A motor hangs its 6 mm shaft down through a mounting plate, and a belt pulls hard on the pulley below. This part holds a second bearing under the pulley, so that the shaft is supported on both sides.

Datum: the motor's axis and the plate's underside; depths run downward, in mm.

- Plate: 8 thick, with a hole for an M5 screw 34 ahead of the axis, and two 3.02 holes for 3 mm dowels at the same distance, 9 to either side.
- Bearing: 6 x 19 x 6, at depth 35 to 41. The shaft ends at depth 42.
- Pulley: radius 18, down to depth 32.5. Its belt runs off to the rear.
- Stay within 50 ahead of the axis, where a battery tray follows; side plates stand 32 to either side.
- Load: 240 N rearward at the bearing.
- Speed 16,640 rpm, so the bearing must be in line.
- Spray mist. 300 a year.

The belt leaves to the rear, so the roomiest way up to the plate is in front of the pulley. The part becomes an L: a post in front and a foot under the pulley, milled from 7075-T6 in one piece so that no joint can shift the bearing.

The post is 26 mm wide and 10 mm thick, and clears the pulley by 11 mm. With 240 N on a 38 mm lever it bends by about 0.03 mm. At its top, where the screw and dowel holes leave 15 mm of width, the stress is 9,100 / 250 = 36 MPa.

One M5 thread draws the post against the plate. It needs 9,100 / 5 = 1.8 kN to keep the post from tipping, which an M5 screw gives easily. Two pressed dowels set the position, and their holes are made in the same set-up as the bearing's seat, so the two agree.

The foot is 8 mm thick. Its seat is 6 mm deep, with a ledge under the bearing's outer ring and a 16.5 mm hole that clears the shaft's end.

CAD program (CadQuery, mm):

```python
"""Motor support. Hangs under the motor mount, so that the belt pulls between two bearings.

The origin is on the motor's axis at the foot's underside, 43 below the plate's underside; Z points up and -Y ahead."""

import cadquery as cq

SIDES = (1, -1)
PITCH = {3: 0.5, 4: 0.7, 5: 0.8, 6: 1.0, 8: 1.25, 12: 1.75}  # ISO 261 coarse threads
LEAD_IN = 0.3
SEAT_PLAY = 0.03
DOWEL_L = 8
DOWEL_TIGHT = 2.98
MOUNT_Z = 400
SUPPORT_Z, SUPPORT_T, SUPPORT_POST, SUPPORT_Y, SUPPORT_DOWEL_X = 357, 8, (26, 10), -34, 9  # holds the counter bearing under the motor's pulley


def tap_drill(d):
    return round(d - PITCH[d], 1)


SUPPORT_H = MOUNT_Z - SUPPORT_Z

(width, post), front = SUPPORT_POST, SUPPORT_Y - SUPPORT_POST[1] / 2
side = [(front, 0), (width / 2, 0), (width / 2, SUPPORT_T), (front + post, SUPPORT_T), (front + post, SUPPORT_H), (front, SUPPORT_H)]
support = (
    cq.Workplane("YZ")
    .polyline(side)
    .close()
    .extrude(width / 2, both=True)
    .edges("|X and <Y and <Z")
    .fillet(4)
    .edges(cq.selectors.NearestToPointSelector((0, front + post, SUPPORT_T)))
    .fillet(6)
)

# bearing 626, with a lead-in, and play for retaining compound
support = (
    support.copyWorkplane(cq.Workplane("XY", origin=(0, 0, SUPPORT_T)))
    .pushPoints([(0, 0)])
    .cboreHole(16.5, 19 + SEAT_PLAY, 6)
    .edges(cq.selectors.NearestToPointSelector((0, 0, SUPPORT_T)))
    .chamfer(LEAD_IN)
)

# A blind thread, drilled two pitches deeper, between two dowels.
support = (
    support.copyWorkplane(cq.Workplane("XY", origin=(0, SUPPORT_Y, SUPPORT_H)))
    .pushPoints([(0, 0)])
    .cboreHole(tap_drill(5), 5, 10, depth=10 + 2 * PITCH[5])
    .copyWorkplane(cq.Workplane("XY", origin=(0, SUPPORT_Y, SUPPORT_H)))
    .pushPoints([(s * SUPPORT_DOWEL_X, 0) for s in SIDES])
    .hole(DOWEL_TIGHT, DOWEL_L / 2 + 1)
)

result = support
```
